Please design the closure of the forearm strap that carries a motion tracker. The strap is 47 mm wide and winds over itself; its outer face is loop cloth all the way round.

Inside, the strap has a lining 0.5 mm thick. The lining may stop up to 40 mm short of the strap's end, and the closure goes there, fixed to the strap. On the forearm form the lining's inner radius at that point is 27.25 mm. Nothing may stand proud of the lining, or the end won't lie flat.

The wearer pulls the strap tight with 20 N, which the closure holds in shear. It is opened and closed by hand at every session, on forearms of different sizes. 20 a year.

The turn below already has a loop face, so a piece of hook tape closes the strap at any forearm size without a buckle. It is cut flat by laser and curved with its hooks inward.

At 0.5 mm it is as thick as the lining it follows, so the end lies flat. It takes the strap's full 47 mm width, which leaves no loose edges to lift.

Its length is 60° of arc at a mean radius of 27.5, or 29 mm, which fits the 40 mm available. 20 N over 29 x 47 mm is 15 kPa in shear. That is a light load for hook-and-loop, but the hold after many openings still has to be tested.

The model, in CadQuery:

```python
"""Strap hook. Hook tape under the strap's end, which grips the loop face of the turn below."""

import cadquery as cq

CLOTH = 0.5
ARM_RADIUS = 23.5
ARM_FLAT = 12
STRAP_WIDTH, STRAP_CLOTH, STRAP_END = 47, 2, 75
STRAP_PLY = STRAP_CLOTH + CLOTH
TAB_SWEEP = 60


def strap_turns(short_by=0):
    """Centre, inner radius of the lining, first angle and sweep of each turn; a flat lies before each."""
    half = ARM_FLAT / 2
    return [((half, 0), ARM_RADIUS, 90, 180), ((-half, STRAP_PLY / 2), ARM_RADIUS + STRAP_PLY / 2, -90, 180),
            ((half, 0), ARM_RADIUS + STRAP_PLY, 90, 180), ((-half, STRAP_PLY / 2), ARM_RADIUS + 1.5 * STRAP_PLY, -90, STRAP_END - short_by)]


hook = (
    cq.Workplane("XZ")
    .moveTo(strap_turns()[-1][1], 0)
    .rect(CLOTH, STRAP_WIDTH, centered=False)
    .revolve(TAB_SWEEP, (0, 0, 0), (0, 1, 0))
    .rotate((0, 0, 0), (0, 0, 1), -TAB_SWEEP / 2)
)

result = hook
```
